- Holds two charging strips in a robot's tail and keeps them apart electrically.
- Datum: x 0 on the centre line, y forward from the strips' back faces, z from the floor.
- Strips: brass, 48 × 7 with round ends, 10 thick, centred at z 100 and 129. Each has two M3 threads in its back at x ±15; screws and ring terminals go on from the front side, y positive.
- Tail wall: ABS, 3 thick, slotted for the strips. Its curved inner face lies at about y −3 at z 100 and y −5 at z 129.
- Shell floor at z 94; the frame plate begins at y 19.
- 29.4 V, 3 A. The dock may be pushed with 52 N.
- 200 a year.

The back must follow a curved, leaning wall while the front stays flat for the screws. Sintered PA12 gives that shape without a tool and insulates as it stands.

The block is 62 wide and runs from z 94.5 to 137, with its outer face fitted to the wall less a 0.1 glue line. Two pockets of 48.6 × 7.6 take the strips with 0.3 of play all round and keep them from turning. About 21 of nylon stays between the pockets.

Behind each strip 4 mm is left as a floor. The dock's push lands there: even 52 N on one strip is under 0.2 MPa. Two 3.4 holes in each floor pass the M3 screws, which pull the strip against it; one of the two also holds the ring terminal.

The model, in CadQuery:

```python
"""Contact insulator.

x and z are as in the brief, but y runs forward from the robot's wheel axle: the strips' back faces lie at y = -448.
"""

import math
import cadquery as cq

WALL = 3
BOND = 0.1
FLOOR_Z = 91
TUB = ((225, 186, -461, -130, 236), (130, 180, -456, -130, 211), (106, 178, -455, -130, 204), (97, 176.5, -453.5, -130, 200.5),
       (91.8, 171, -448, -130, 194), (FLOOR_Z, 163, -440, -130, 186)), (3.8, 3)
CONTACT_L = 48
CONTACT_W = 7
CONTACT_Y = -448
CONTACT_ZS = (100, 129)
CONTACT_PITCH = 30
CONTACT_PLAY, INSULATOR_T = 0.6, 4
PLATE_Z = FLOOR_Z + WALL
CLEAR = {2: 2.4, 3: 3.4, 4: 4.5, 5: 5.5, 6: 6.6, 10: 10.5}


def block(xs, ys, zs):
    """A box between two limits on each axis."""
    size = [b - a for a, b in (xs, ys, zs)]
    return cq.Workplane("XY").box(*size, centered=False).translate((xs[0], ys[0], zs[0]))


def eased(rows, count):
    """Rows at even steps, on curves that pass through the given ones and never overshoot them."""
    steps = [math.hypot(b[0] - a[0], max(abs(b[1] - a[1]), abs(b[2] - a[2]))) ** 0.7 for a, b in zip(rows, rows[1:])]
    rates = [[(v - u) / h for u, v in zip(a, b)] for a, b, h in zip(rows, rows[1:], steps)]
    slopes = [rates[0], *([2 * p * q / (p + q) if p * q > 0 else 0 for p, q in zip(a, b)] for a, b in zip(rates, rates[1:])), rates[-1]]
    out = []
    for i in range(count):
        s, k = i * sum(steps) / (count - 1), 0
        while k < len(steps) - 1 and s > steps[k]:
            s, k = s - steps[k], k + 1
        t, h = s / steps[k], steps[k]
        out.append([(1 + 2 * t) * (1 - t) ** 2 * a + t * (1 - t) ** 2 * h * p + t * t * (3 - 2 * t) * b + t * t * (t - 1) * h * q
                    for a, b, p, q in zip(rows[k], rows[k + 1], slopes[k], slopes[k + 1])])
    return out


def outline(row, fullness, count=48):
    """Points round one row, clockwise from its front; a fullness of 2 is an ellipse, 4 a full oval."""
    z, half, back, widest, front = row
    points = []
    for k in range(count):
        across, ahead = math.sin(2 * math.pi * k / count), math.cos(2 * math.pi * k / count)
        n = fullness[ahead > 0]
        r = (abs(across) ** n + abs(ahead) ** n) ** (-1 / n)
        y = widest + (front - widest if ahead > 0 else widest - back) * r * ahead
        points.append(cq.Vector(half * r * across, y, z))
    return points


def closed_curve(points):
    edge = cq.Edge.makeSpline(points, periodic=True, parameters=list(range(len(points) + 1)))
    return cq.Wire.assembleEdges([edge])


def skin(form, depth=0.0):
    """The solid that a form's rows enclose, or what is left of it at a depth under its surface."""
    rows, fullness = form
    net = [outline(row, fullness) for row in eased(rows, 24)]
    sections = []
    for i, ring in enumerate(net):
        points = []
        for k, p in enumerate(ring):
            if i == len(net) - 1:
                inward = cq.Vector(0, 0, 1)
            else:
                if i == 0:
                    fall = cq.Vector(0, 0, -1)
                else:
                    fall = (net[i + 1][k] - p).normalized() + (p - net[i - 1][k]).normalized()
                inward = fall.cross(ring[(k + 1) % len(ring)] - ring[k - 1]).normalized()
            points.append(p + inward * depth)
        sections.append(closed_curve(points))
    return cq.Workplane(obj=cq.Solid.makeLoft(sections))


# A plane across the robot that looks back, centred between the two contacts; its points are (x, z).
rear = cq.Workplane("XZ", origin=(0, CONTACT_Y, sum(CONTACT_ZS) / 2))
contact_step = CONTACT_ZS[1] - CONTACT_ZS[0]

contact_slots = (
    rear.rarray(1, contact_step, 1, 2)
    .slot2D(CONTACT_L + CONTACT_PLAY, CONTACT_W + CONTACT_PLAY)
    .extrude(20)
)
screw_holes = (
    rear.rarray(CONTACT_PITCH, contact_step, 2, 2)
    .circle(CLEAR[3] / 2)
    .extrude(-INSULATOR_T)
)

result = (
    block((-31, 31), (CONTACT_Y - 12, CONTACT_Y + INSULATOR_T), (PLATE_Z + 0.5, CONTACT_ZS[1] + 8))
    .intersect(skin(TUB, WALL + BOND))
    .cut(contact_slots)
    .cut(screw_holes)
)
```
